The charging socket of a pool robot faces downward in a pocket under the deck's rim, 50 mm above the water. It needs a closure that owners can open with wet fingers and cannot lose.

Heights are from the pocket's floor, outward, in mm. The socket's flange is 10 across, from 0.8 to 2.8, on a sealing washer 11 across. Its bore is 5.7 and 10 deep, with a 2 mm centre pin whose tip is at 0.8. The pocket is 22 wide with round ends, up to 10 deep, and runs from 11 beyond the socket's axis on one side to 31 on the other. There, 20 from the axis, a 3.2 hole goes through the 2.8 thick floor.

While charging, the closure must swing well clear of the plug. Splashes, chlorine and sun; about one opening a week. Plan for 20,000 a year.

Cap, strap and anchor are one silicone moulding, so there is nothing to assemble but a push into the hole. Silicone stays supple in sun and chlorine.

The cap seals twice. A 6.1 mm plug enters the 5.7 mm bore, 0.2 mm tight all round, with a hollow for the centre pin. A lip inside the cap grips the flange's edge by 0.3 mm. The outer skirt, 16 mm across, goes down to the pocket's floor and sheds splashes.

The strap is 6 mm wide and only 1.2 thick, so it folds back easily. The cap doesn't hang clear by itself: it weighs 1.2 g, and in silicone of about 2 MPa that bends the 10 mm of free strap only some 40°, which leaves the cap under the socket. To charge, the owner draws it out of the pocket and turns it half round on its neck. It then lies beyond the anchor, all of it more than 20 mm from the socket's axis. The manual must show this turn. The strap ends in a 3.2 mm neck with a tapered head 4.6 mm across, which squeezes through the hole and then holds behind the floor.

A tab, 10 x 3 mm at its root and 8 high, reaches 12.8 mm from the floor. That is nearly 3 mm beyond the pocket, enough for wet fingers to find it.

The model, in CadQuery:

```python
"""Socket cap. Plugs the charging socket and grips its flange; its tether ends in a barb that is pushed through the hull. The origin is on the socket's axis, at the inner face of its flange, 0.8 out from the pocket's floor; z points outward, and the tether runs toward -y."""

import cadquery as cq

DRAFT = 1
JACK_WALL = 2.8
JACK_SEAL_T = 0.8
TETHER_L = 20
TETHER_W = 6
TETHER_T = 1.2
ANCHOR_D = 3.2


def turned(points):
    """A profile of (radius, z) revolved about z."""
    return cq.Workplane("XZ").polyline(points).close().revolve(360, (0, 0, 0), (0, 1, 0))


r, back = ANCHOR_D / 2, -JACK_SEAL_T - JACK_WALL
tether = (
    cq.Workplane("XY", origin=(0, -(TETHER_L + 9) / 2, -JACK_SEAL_T))
    .slot2D(TETHER_L - 3, TETHER_W, 90)
    .extrude(TETHER_T)
)
anchor = turned(
    [(0, -JACK_SEAL_T), (r, -JACK_SEAL_T), (r, back), (r + 0.7, back), (r + 0.7, back - 0.5), (r - 0.6, back - 3), (0, back - 3)]
).translate((0, -TETHER_L, 0))
plug = (
    turned([(0, 4), (8, 4), (8.1, -JACK_SEAL_T), (5.8, -JACK_SEAL_T), (5.7, 0.2), (4.7, 0.8), (4.7, 2), (3.05, 2), (3.05, -2), (2.5, -3), (1.3, -3), (1.3, 1), (0, 1)])
    .faces(">Z")
    .edges()
    .fillet(0.8)
)
tab = cq.Workplane("XY", origin=(0, 0, 4)).slot2D(10, 3).extrude(8, taper=DRAFT)  # pull tab

result = tether.union(anchor).union(plug).union(tab)
```
